- Keeps a small clear lid shut. It should let go at about 4 N and click in again by itself.
- It is held in a sleeve above the lid. Datum: the middle of the sleeve's front mouth.
- The sleeve is a slot 14.1 mm deep, open at both ends. Leaving out its flare, as the datum does, it is 11.5 wide and 1.7 high at the mouth, narrowing to 11.2 × 1.4 at the back. From 8.6 mm inside, its roof flares upwards by 3.5° towards the mouth.
- The lid turns on an axis 10.2 mm in front of the datum and 37.2 below. A tooth 4 mm wide on its upper edge swings on a radius of 36.4. Shut, its crest rests 3.6 mm in front of the datum and 1.4 below, and falls away at 27° to the front and 32° to the back.
- The lid is brittle and must not do the bending.
- It goes in from the front, after the lid.
- Yearly need: 30,000.

Since the lid can't bend, this piece is the spring: a flat ABS leaf, 1.4 mm thick, with one barb below. It moulds flat, gated at its hidden end.

The root is 11 mm wide and is glued where the slot narrows. In front of the sleeve the leaf widens to 13.4 mm, and those shoulders keep it from going in too far.

The barb stands 4.75 mm in front of the mouth and hangs 1.05 mm below the leaf. On its way past, the tooth's crest rises 0.55 mm above the barb's tip and lifts it by that much. The free length from the flare to the barb is 13.4 mm, so the strain is 3 × 1.4 × 0.55 / (2 × 13.4²) = 0.6%, low enough for daily use. The barb's tip rides over the tooth's two slopes, which are flatter than its own flanks, so the lid opens with a pull and shuts with a push. With 2,200 MPa for ABS and a section of 11 × 1.4³ / 12 = 2.5 mm⁴, lifting the leaf takes 3 × 2,200 × 2.5 × 0.55 / 13.4³ = 3.8 N. On the tooth's front slope, with friction of 0.3, that makes a pull of about 4 N at the tooth. If someone pries the leaf up, the flared roof stops it.

CAD program (build123d, mm):

```python
"""Chest catch. A leaf whose barb drops in front of the lid's tooth.

The front is towards -Y. The origin is level with the leaf's underside, 34.65 behind the middle of the sleeve's mouth and 0.7 below it.
"""

from build123d import *

LEAD = 0.4  # lead-in chamfers
CATCH_THICK = 1.4
CATCH_WIDE = 13.4
CATCH_NECK = 11
CATCH_BACK_Y = -20.5
CATCH_PLATE_Y = -35
CATCH_BARB_Y = -39.4
CATCH_TIP_Y = -42.2


def outline(points):
    """A closed outline through (u, v) or (u, v, corner radius)."""
    with BuildSketch() as sketch:
        Polygon(*[p[:2] for p in points], align=None)
        for u, v, radius in (p for p in points if len(p) == 3):
            fillet(sketch.vertices().sort_by_distance((u, v, 0))[0], radius)
    return sketch.sketch


def prism(profile, root, tip, plane=Plane.XY, draft=0.0):
    with BuildPart() as part:
        with BuildSketch(plane.offset(root)):
            add(profile)
        extrude(amount=tip - root, taper=draft)
    return part.part


half, neck = CATCH_WIDE / 2, CATCH_NECK / 2
right = [(half, CATCH_TIP_Y, 0.4), (half - 0.4, CATCH_PLATE_Y, 0.4), (neck, CATCH_PLATE_Y + 0.4), (neck, CATCH_BACK_Y - LEAD), (neck - LEAD, CATCH_BACK_Y)]
with BuildPart() as part:
    extrude(outline([(0, CATCH_TIP_Y + 1.6), *right, *((-x, *rest) for x, *rest in right[::-1])]), CATCH_THICK, dir=(0, 0, 1))
    add(prism(outline([(CATCH_BARB_Y + 0.8, 0), (CATCH_BARB_Y + 0.15, -1.05), (CATCH_BARB_Y - 0.15, -1.05), (CATCH_BARB_Y - 1.1, 0)]), -3, 3, Plane.YZ))

result = part.part
```
